A bait boat's thin plastic deck needs a stiff frame inside its skirt, to which the hull is clamped from below and against which a foam gasket seals. Heights are from the skirt's lower rim. The skirt is 314 mm wide and 1,044 long outside; inside, its ledge lies 19.5 up, is flat for 8.5 and runs into the side with a 9.5 radius. There is no ledge across the stern. The hull's flange has its top at 11.5, and the gasket needs 2 mm when squeezed. Sixteen M3 screws come up through the flange, 13 in from the skirt's outline, mostly 150 apart, into closed brass inserts 4.4 across and 5 long, which are glued into the frame; a 2 mm collar under each keeps the gasket's room. Lifting the boat puts up to 400 N through the joint. It is damp inside; 30 are needed a year.

The room between flange and ledge is 8 mm. With 2 for the gasket, 6 mm remain, which is a stock thickness of marine plywood. It is stiff, bonds well and takes inserts.

I rout it as one closed ring, so no joint crosses the sealing face. The ring is 19 mm wide along the sides. Its outline stands 7.6 inside the skirt's, and a 5 mm radius on the upper outer edge lets it lie into the skirt's curve. Across the stern the band is 20.4 wide; there it must be bedded in paste, as there is no ledge to bond to.

Sixteen 4.5 mm holes take closed inserts. Shared evenly, 400 N is 25 N a screw. The wood is varnished against damp, but not where it is bonded: the 8.5 mm strip of its top under the ledge, the outer edge and the outer 14.4 mm of the top across the stern, which the paste covers, and the holes. Glue on varnish holds no better than the varnish does, and the inserts have only 0.05 mm round them. On bare wood the glue holds, and keeps the damp out too.

The model, in CadQuery:

```python
"""Gunwale, the right way up: z = 0 is its underside, 13.5 above the skirt's lower rim, and y runs forward from the skirt's stern edge."""

import math
import cadquery as cq

SIDES = (-1, 1)  # port, starboard


def sin(a):
    return math.sin(math.radians(a))


def cos(a):
    return math.cos(math.radians(a))


half_beam, straight, waist_r, waist_turn, bow_r, nose_r = 157, 330, 2600, 7.7, 1050, 22
stern_corner_r = 15
gunwale_t, gunwale_inset, gunwale_w, gunwale_aft, gunwale_r = 6, 7.6, 19, 28, 5
rim_screw_inset, rim_screw_ys, stern_screw_x = 13, range(60, 961, 150), 55
rim_insert_hole = 4.5
bow_centre = (half_beam - waist_r + (waist_r - bow_r) * cos(waist_turn), straight + (waist_r - bow_r) * sin(waist_turn))


def sheer_x(y, inset):
    """Half the width of the deck's plan at y, drawn in by inset."""
    if y <= straight:
        return half_beam - inset
    if y <= bow_centre[1] + (bow_r - inset) * sin(waist_turn):
        return half_beam - waist_r + math.sqrt((waist_r - inset) ** 2 - (y - straight) ** 2)
    return bow_centre[0] + math.sqrt((bow_r - inset) ** 2 - (y - bow_centre[1]) ** 2)


def sheer(inset, aft, nose, corner):
    """The deck's plan, drawn in by inset, as a plate: straight sides, then two arcs to the bow."""
    x, r = half_beam - inset, bow_r - inset
    knee = (bow_centre[0] + r * cos(waist_turn), bow_centre[1] + r * sin(waist_turn))
    tip = (0, bow_centre[1] + math.sqrt(r ** 2 - bow_centre[0] ** 2))
    waist_y = (straight + knee[1]) / 2
    bow_y = (knee[1] + tip[1]) / 2
    waist_x, bow_x = sheer_x(waist_y, inset), sheer_x(bow_y, inset)
    return (
        cq.Workplane("XY")
        .moveTo(-x, aft)
        .lineTo(x, aft)
        .lineTo(x, straight)
        .threePointArc((waist_x, waist_y), knee)
        .threePointArc((bow_x, bow_y), tip)
        .threePointArc((-bow_x, bow_y), (-knee[0], knee[1]))
        .threePointArc((-waist_x, waist_y), (-x, straight))
        .close()
        .extrude(gunwale_t)
        .edges("|Z").edges(">Y").fillet(nose)
        .edges("|Z").edges("<Y").fillet(corner)
    )


def rounded_sheer(inset):
    return sheer(inset, inset, nose_r - inset, stern_corner_r - inset)


RIM_SCREWS = [(s * sheer_x(y, rim_screw_inset), y) for s in SIDES for y in rim_screw_ys] + [(s * stern_screw_x, rim_screw_inset) for s in SIDES]


def gunwale_blank():
    return (
        rounded_sheer(gunwale_inset)
        .faces(">Z").edges().fillet(gunwale_r)
        .cut(sheer(gunwale_inset + gunwale_w, gunwale_aft, 8, 10))
    )


screw_holes = cq.Workplane("XY").pushPoints(RIM_SCREWS).circle(rim_insert_hole / 2).extrude(gunwale_t)

result = gunwale_blank().cut(screw_holes)
```
